Inside a robot wrist, two of these gears each turn a gear shaft, so 3,000 are needed a year. Each shaft ends in a 15 mm h5 stub that projects 11.5 mm beyond a spacer ring. It carries a 4 mm wide, 10 mm long key with round ends, standing 1.5 mm proud, and an M6 thread in its end for a screw with a 22 mm washer. The mate has 36 teeth of module 1.25, is 12 mm wide, and stands at 45 mm centre distance for a 1:1 drive. The housing wall comes no nearer than 25 mm to the gear's axis. Peak torque is 14 Nm, in oil. A fitter must be able to hold the gear while working the screw, and draw it off without a press.

For 1:1 at 45 mm the gear has 36 teeth of module 1.25. Its tips reach 23.75 mm, inside the 25 mm wall. The tooth force is 14 / 0.0225 = 620 N. Hobbed and case-hardened 16MnCr5 takes that easily on a 12 mm face.

The bore is ground to slide on the stub. The gear is 0.5 mm wider than the stub is long, so the washer clamps the gear and not the shaft end. Friction drives it and the key backs that up. If the key had to carry everything, it would see 14 Nm / 7.5 mm / (1.5 × 6 mm) = 210 MPa.

Two 4 mm holes on a 28 mm circle go right through. They take a pin spanner or a puller, and they stay clear of the 22 mm washer.

The model, in build123d:

```python
"""Wrist gear."""

from collections import namedtuple
from math import acos, cos, degrees, hypot, pi, radians, sin, tan
from build123d import *

Cut = namedtuple("Cut", "kind axis at d mouth floor")
Gear = namedtuple("Gear", "module teeth start end outside inside thinned", defaults=[0.08])


def cuts(kind, axis, places, d, mouth, floor):
    """Machined features: drill, tap, ream, spot (a plain recess), seat (H7, with a lead-in) or face (d is its two sizes)."""
    return [Cut(kind, axis, at, d, mouth, floor) for at in places]


def polar(r, angle, about=(0, 0)):
    return (about[0] + r * cos(radians(angle)), about[1] + r * sin(radians(angle)))


def circle(d, count, about=(0, 0), start=None):
    first = 180 / count if start is None else start
    return [polar(d / 2, first + k * 360 / count, about) for k in range(count)]


def corners(u, v, about=(0, 0)):
    return [(about[0] + a * u / 2, about[1] + b * v / 2) for a, b in ((1, 1), (-1, 1), (-1, -1), (1, -1))]


def length(steps):
    return sum(step[1] for step in steps)


EDGE = 0.5
LEAD_IN = 0.6
PITCH = {3: 0.5, 4: 0.7, 5: 0.8, 6: 1, 8: 1.25, 10: 1.5, 12: 1.75, 16: 2, 20: 2.5}
KEY_WIDTH = 4
KEY_PROUD = 1.8
WRIST_GEAR = Gear(1.25, 36, 0, 12, [(47.5, 12)], [(15, 12)])
AXES = {"X": Vector(1, 0, 0), "Y": Vector(0, 1, 0), "Z": Vector(0, 0, 1)}
LESS = Mode.SUBTRACT


def point(axis, level, at=(0, 0)):
    u, v = at[:2]
    return Vector({"X": (level, u, v), "Y": (u, level, v), "Z": (u, v, level)}[axis])


def on(axis, level, at=(0, 0), way=1, turn=0):
    """A place whose z runs along the axis, or against it."""
    return Location(Plane(point(axis, level, at), x_dir=AXES["Y" if axis == "X" else "X"], z_dir=AXES[axis] * way)) * Rot(0, 0, turn)


def block(x0, x1, y0, y1, z0, z1):
    return Solid.make_box(x1 - x0, y1 - y0, z1 - z0, Plane((x0, y0, z0)))


def contour(outline, axis, level):
    """A closed wire through corners (u, v, radius)."""
    spots, ends, edges = [point(axis, level, corner) for corner in outline], [], []
    for k, here in enumerate(spots):
        r = outline[k][2] if len(outline[k]) > 2 else 0
        back, ahead = (spots[k - 1] - here).normalized(), (spots[(k + 1) % len(spots)] - here).normalized()
        half = radians(back.get_angle(ahead)) / 2
        ends.append([here + back * (r / tan(half)), here + (back + ahead).normalized() * (r / sin(half) - r), here + ahead * (r / tan(half))] if r else [here])
    for k, corner in enumerate(ends):
        edges.append(Edge.make_line(ends[k - 1][-1], corner[0]))
        if len(corner) > 1:
            edges.append(Edge.make_three_point_arc(*corner))
    return Wire(edges)


def prism(outline, start, end, axis="Z"):
    return Solid.extrude(Face(contour(outline, axis, start)), AXES[axis] * (end - start))


def spun(section, axis="Z", at=(0, 0)):
    """A section of corners (radius, level, corner radius), revolved about the axis."""
    return Solid.revolve(Face(contour(section, "Y", 0)), 360, Axis.Z).transform_shape(Plane(on(axis, 0, at)).reverse_transform)


def profile(steps, inside=False, start=0, edge=EDGE):
    """The corners (radius, z) of turned steps, with every free edge chamfered."""
    line, z, way = [], start, -1 if inside else 1
    for k, (d, run) in enumerate(steps):
        drops = [way * (d - steps[j][0]) / 2 if 0 <= j < len(steps) else edge for j in (k - 1, k + 1)]
        first, last = (min(edge, drop) if drop > 0.2 and d else 0 for drop in drops)
        line += [(d / 2 - way * first, z), (d / 2, z + first), (d / 2, z + run - last), (d / 2 - way * last, z + run)]
        z += run
    return [p for k, p in enumerate(line) if k == 0 or hypot(p[0] - line[k - 1][0], p[1] - line[k - 1][1]) > 1e-6]


def turned(outside, inside=(), start=0, axis="Z", edge=EDGE):
    bore = profile(inside or [(0, length(outside))], True, start, edge)
    return spun(profile(outside, False, start, edge) + bore[::-1], axis)


def cutter(cut):
    """The room that a machined feature takes."""
    depth, r, way = abs(cut.mouth - cut.floor), 0 if cut.kind == "face" else cut.d / 2, 1 if cut.mouth > cut.floor else -1
    if cut.kind == "face":
        return prism(corners(*cut.d, cut.at), cut.floor, cut.mouth + way, cut.axis)
    section = [(0, 1), (r, 1), (r, -depth)]
    if cut.kind == "seat":
        section = [(0, 1), (r + LEAD_IN, 1), (r + LEAD_IN, 0), (r, -LEAD_IN), (r, -depth)]
    if cut.kind in ("tap", "ream"):
        r, depth = pilot(cut)[0] / 2, pilot(cut)[1]
        section += [(r, section[-1][1]), (r, -depth)]
    section.append((0, -depth - (0 if cut.kind in ("seat", "spot") else r * tan(radians(31 if cut.d >= 25 else 20)))))  # large drills have a point of 118 degrees, the others of 140
    return on(cut.axis, cut.mouth, cut.at, way) * spun(section)


def pilot(cut):
    """Diameter and depth of the drilled hole under a thread or a reamed hole."""
    depth = abs(cut.mouth - cut.floor)
    return (cut.d - PITCH[cut.d], depth + 2 * PITCH[cut.d]) if cut.kind == "tap" else (cut.d - 0.2, depth + 0.5)


def machine(features):
    for kinds in (("face",), ("spot",), ("seat",), ("drill",), ("tap", "ream")):
        if tools := [cutter(cut) for cut in features if cut.kind in kinds]:
            add(tools, mode=LESS)


def tooth_half(module, teeth, r, backlash):
    """Half the angle that an involute tooth of 20 degrees takes at radius r."""
    involute = lambda a: tan(a) - a
    base = module * teeth / 2 * cos(radians(20))
    return degrees((pi / 2 - backlash / module) / teeth + involute(radians(20)) - involute(acos(min(1, base / r))))


def toothed(gear):
    """The outline of a gear's or spline's teeth, where they start."""
    m, z = gear.module, gear.teeth
    radii = [m * (z / 2 + k) for k in (-1.25, -0.55, 0.25, 1.05)]
    flanks = [[Vector(*polar(r, 360 * k / z + side * tooth_half(m, z, r, gear.thinned)), gear.start) for r in radii[::-side]] for k in range(z) for side in (-1, 1)]
    edges = []
    for k, (a, b, c, d) in enumerate(flanks):
        edges.append(Edge.make_line(flanks[k - 1][-1], a))
        if z > 60:
            edges.append(Edge.make_three_point_arc(a, (b, c)[k % 2 == 0], d))
        else:
            edges += [Edge.make_three_point_arc(a, b, c), Edge.make_line(c, d)] if k % 2 else [Edge.make_line(a, b), Edge.make_three_point_arc(b, c, d)]
    return Wire(edges)


KEYWAY = (KEY_WIDTH, KEY_PROUD)
WRIST_GEAR_CUTS = cuts("drill", "Z", circle(28, 2), 4, 0, 13)  # a pin spanner holds the gear while its end screw is tightened, and draws it off
gear = WRIST_GEAR
keyway = KEYWAY
features = WRIST_GEAR_CUTS

with BuildPart() as wheel:
    add(turned(gear.outside, gear.inside))
    extrude(Face(Wire.make_circle(gear.module * (gear.teeth / 2 + 2), Plane.XY.offset(gear.start)), [toothed(gear)]), gear.end - gear.start, dir=(0, 0, 1), mode=LESS)
    if keyway:
        add(block(0, gear.inside[0][0] / 2 + keyway[1], -keyway[0] / 2, keyway[0] / 2, -1, length(gear.outside) + 1), mode=LESS)
    machine(features)

result = wheel.part
```
